The front of a racing-style robot car has a rounded hoop, made of one piece on each side that meet at the centre line. The maker wants the same part left and right, 2,000 a year.

Datum for one side: axis and top face of a 20 mm spacer with an M3 screw; x rearward, y outboard.

- At (10.0, 9.3) the end of a body strip, 1 mm thick, lies at the same level as the part. The part must bolt on top of it with M3.5.
- At (-15.9, -40.0), on the centre line, the two sides bolt together, one over the other. One side may be packed up by 1 mm washers.
- The bumper's edge is at x = -29.5 on the centre line; stay behind it.
- A finger may press down with 3 N at the centre line.
- Kit holes are 4 mm, strips 10 mm wide.

A circle through the three bolts has a radius of 65 mm, so the part is a flat arc of that radius, 10 mm wide. Its front edge comes to x = -21, behind the bumper.

The end on the body strip has to rise by one sheet thickness. A joggle of two opposite 18° bends does this. It stops 5.2 mm short of the hole, just clear of the strip's 5 mm round end. I joggle both ends alike and make the holes symmetrical about the middle. The part then turns round to serve the other side, where a washer lifts it so that the ends stack. Seven 4 mm holes result: the ends, two for the spacer, of which one is used, and three near the middle.

With 3 N at the centre line on one arc alone, the lever to the spacer's screw head is 40 mm: 121 N mm on 1.0 mm³, about 121 MPa in 1 mm DC01. It is pierced and blanked in a die, joggled, tumbled and painted.

The part in CadQuery (millimetres):

```python
"""Hoop arc. Both ends are joggled up by one thickness, to lie on a strip.
The origin is the arc's centre of curvature, halfway through the sheet; the spacer's top face is at z = -0.5."""

from math import asin, copysign, cos, degrees, radians, sin, sqrt
import cadquery as cq

pitch = 10
sheet = 1
hole_d = 4
strip_w = 10
bend_r = 1
hoop_standoff, pillar_standoff = (-100, 40), (-70, 50)
hoop_r, hoop_close_pitch = 65, 7
joggle_from, joggle_angle = 5.2, 18
pillar_splay = 2


def joggle(rise):
    """The course of two opposite bends that lift a strip by rise."""
    radius = bend_r + sheet / 2
    ramp = (abs(rise) - 2 * radius * (1 - cos(radians(joggle_angle)))) / sin(radians(joggle_angle))
    return [(0, radius, copysign(joggle_angle, rise)), (ramp, radius, -copysign(joggle_angle, rise))]


def course_length(course):
    return sum(run + radius * radians(abs(angle)) for run, radius, angle in course)


def frame_at(course, s):
    """The place and slope of the sheet at length s along its course."""
    x = z = slope = 0
    for run, radius, angle in course:
        flat = min(s, run)
        x, z, s = x + flat * cos(slope), z + flat * sin(slope), s - flat
        turn, r = copysign(min(s / radius, radians(abs(angle))), angle), copysign(radius, angle)
        x, z = x + r * (sin(slope + turn) - sin(slope)), z + r * (cos(slope) - cos(slope + turn))
        slope, s = slope + turn, max(s - abs(turn) * radius, 0)
    return x + s * cos(slope), z + s * sin(slope), slope


splay = radians(pillar_splay)
hoop_end = cq.Vector(pillar_standoff[0] - 2 * pitch * cos(splay), pillar_standoff[1] - 2 * pitch * sin(splay), 0)
hoop_start = cq.Vector(hoop_standoff[0], hoop_standoff[1], 0)
hoop_chord = hoop_end - hoop_start
hoop_centre = (
    hoop_start
    + hoop_chord * 0.5
    + cq.Vector(hoop_chord.y, -hoop_chord.x, 0).normalized() * sqrt(hoop_r**2 - hoop_chord.Length**2 / 4)
)
hoop_from, hoop_seat, hoop_to = (asin((y - hoop_centre.y) / hoop_r) for y in (0, hoop_standoff[1], hoop_end.y))
hoop_middle = (hoop_from + hoop_to) / 2
hoop_half, hoop_seat_hole = hoop_r * (hoop_to - hoop_middle), hoop_r * (hoop_seat - hoop_middle)
hoop_joggle = joggle(sheet)


def hoop_point(s):
    """The place at length s from the arc's middle, seen from its centre of curvature; x runs toward the nearer end."""
    return (
        cq.Location((0, 0, 0), (0, 0, 1), -degrees(s / hoop_r))
        * cq.Location((-hoop_r, 0, 0))
        * cq.Location((0, 0, 0), (0, 0, 1), copysign(90, s))
    )


joggle_places = [hoop_point(end * (hoop_half - joggle_from - course_length(hoop_joggle))) for end in (-1, 1)]


def hoop_blank(amount):
    """The arc in plan, extruded by amount to both sides."""
    stations = [0, *[end * s for s in (hoop_close_pitch, hoop_seat_hole, hoop_half) for end in (-1, 1)]]
    outer, inner = hoop_r + strip_w / 2, hoop_r - strip_w / 2
    half_angle = hoop_half / hoop_r
    x, y = cos(half_angle), sin(half_angle)
    low_tip, high_tip = (
        (hoop_point(end * hoop_half) * cq.Location((strip_w / 2, 0, 0))).toTuple()[0] for end in (-1, 1)
    )
    return (
        cq.Workplane("XY")
        .moveTo(-outer * x, -outer * y)
        .threePointArc((-outer, 0), (-outer * x, outer * y))
        .threePointArc(high_tip, (-inner * x, inner * y))
        .threePointArc((-inner, 0), (-inner * x, -inner * y))
        .threePointArc(low_tip, (-outer * x, -outer * y))
        .close()
        .pushPoints([hoop_point(s).toTuple()[0] for s in stations])
        .circle(hole_d / 2)
        .extrude(amount, both=True)
    )


def joggled_end(place, course):
    reach, end = 2 * strip_w, course_length(course)
    bend = course_length(course[:1])

    def skin(s, offset_z):
        x, z, slope = frame_at(course, s)
        return x - offset_z * sin(slope), z + offset_z * cos(slope)

    top, bottom = sheet / 2, -sheet / 2
    return (
        cq.Workplane(cq.Plane(place * cq.Location((0, 0, 0), (1, 0, 0), 90)))
        .moveTo(*skin(0, top))
        .threePointArc(skin(bend / 2, top), skin(bend, top))
        .lineTo(*skin(end - bend, top))
        .threePointArc(skin(end - bend / 2, top), skin(end, top))
        .lineTo(*skin(reach, top))
        .lineTo(*skin(reach, bottom))
        .lineTo(*skin(end, bottom))
        .threePointArc(skin(end - bend / 2, bottom), skin(end - bend, bottom))
        .lineTo(*skin(bend, bottom))
        .threePointArc(skin(bend / 2, bottom), skin(0, bottom))
        .close()
        .extrude(strip_w, both=True)
        .intersect(hoop_blank(3 * sheet))
    )


arc = hoop_blank(sheet / 2)
for place in joggle_places:
    arc = arc.cut(
        cq.Workplane(cq.Plane(place)).box(2 * strip_w, 2 * strip_w, 2 * sheet, centered=(False, True, True))
    )
for place in joggle_places:
    arc = arc.union(joggled_end(place, hoop_joggle))

result = arc
```
